A bowl-shaped housing surrounds the mirror of a simulator display. Its spherical wall spans 160° and is made of four equal segments. Design the segment.

- The outer face is a sphere of 3,450 mm radius. From its centre, the wall runs from 2,130 mm below to 80 mm below.
- A 10 mm aluminium ring closes the wall at its foot and another at its top. A neighbouring segment or an aluminium end wall meets it at each side, and three upright aluminium ribs follow its inner face.
- The joints at all four edges must be airtight. The space inside is held at 1.7 kPa of suction, 3 kPa at most.
- It moves with the deck at up to 0.6 g, so weight counts.
- The outside is on show and must look seamless. The inside must not reflect light.
- 80 segments a year.

Airtight joints on all four edges point to welding. The rings and ribs are aluminium, so the segment is too: 5052-H32, which forms and welds well.

A sphere cannot be rolled from flat sheet. Each segment is drawn over one spherical punch and then trimmed, and since all four are alike that punch makes all 80 a year.

The sheet is 4 mm thick. Suction stresses it by less than 2 MPa, so buckling is the question. A perfect sphere would stand 1.21 × 70,000 × (4 / 3,450)² = 0.11 MPa. With a tenth of that for dents and weld distortion, 11 kPa remains against 3 kPa. A segment weighs about 53 kg.

It spans 40° less a weld gap of 0.1 mm at each edge, with the same at foot and top. The welds are dressed flush before painting, white outside and black inside.

The part in OpenSCAD (millimetres):

```openscad
// Bowl gore: one segment of the wall. z runs up the bowl's axis, and the sphere's centre lies at z = 3700, not at the origin.

$fn = 480;

DOME_Z = 3700;
DOME_R = 3450;
DOME_FOOT = 1570;
DOME_TOP = 3630;
DOME_T = 4;
GORE = 40;
WELD_GAP = 0.1;
RING_T = 10;

// The points of an arc about (0, centre), from height z1 to height z2.
function arc(radius, centre, z1, z2) =
    let (
        a1 = asin((z1 - centre) / radius),
        a2 = asin((z2 - centre) / radius),
        steps = ceil(abs(a2 - a1) * $fn / 360)
    )
    [for (i = [0:steps])
        let (a = a1 + (a2 - a1) * i / steps)
        [radius * cos(a), centre + radius * sin(a)]];

// The profile of a spherical shell between two plates, with a weld gap at each.
module zone(radius, centre, foot, top, thickness) {
    inner = radius - thickness;
    low = foot + WELD_GAP;
    high = top - WELD_GAP;
    polygon(concat(
        arc(radius, centre, low, high),
        arc(inner, centre, high, low)
    ));
}

// The sector between the gore's two side planes, each set inward by the weld gap.
module sector(angle) {
    reach = 2 * DOME_R;
    translate([WELD_GAP / sin(angle / 2), 0])
        polygon([
            [0, 0],
            [reach * cos(angle / 2), -reach * sin(angle / 2)],
            [reach * cos(angle / 2), reach * sin(angle / 2)]
        ]);
}

intersection() {
    rotate([0, 0, -GORE / 2])
        rotate_extrude(angle = GORE)
            zone(DOME_R, DOME_Z, DOME_FOOT, DOME_TOP - RING_T, DOME_T);
    translate([0, 0, DOME_FOOT])
        linear_extrude(height = DOME_TOP - DOME_FOOT)
            sector(GORE);
}
```
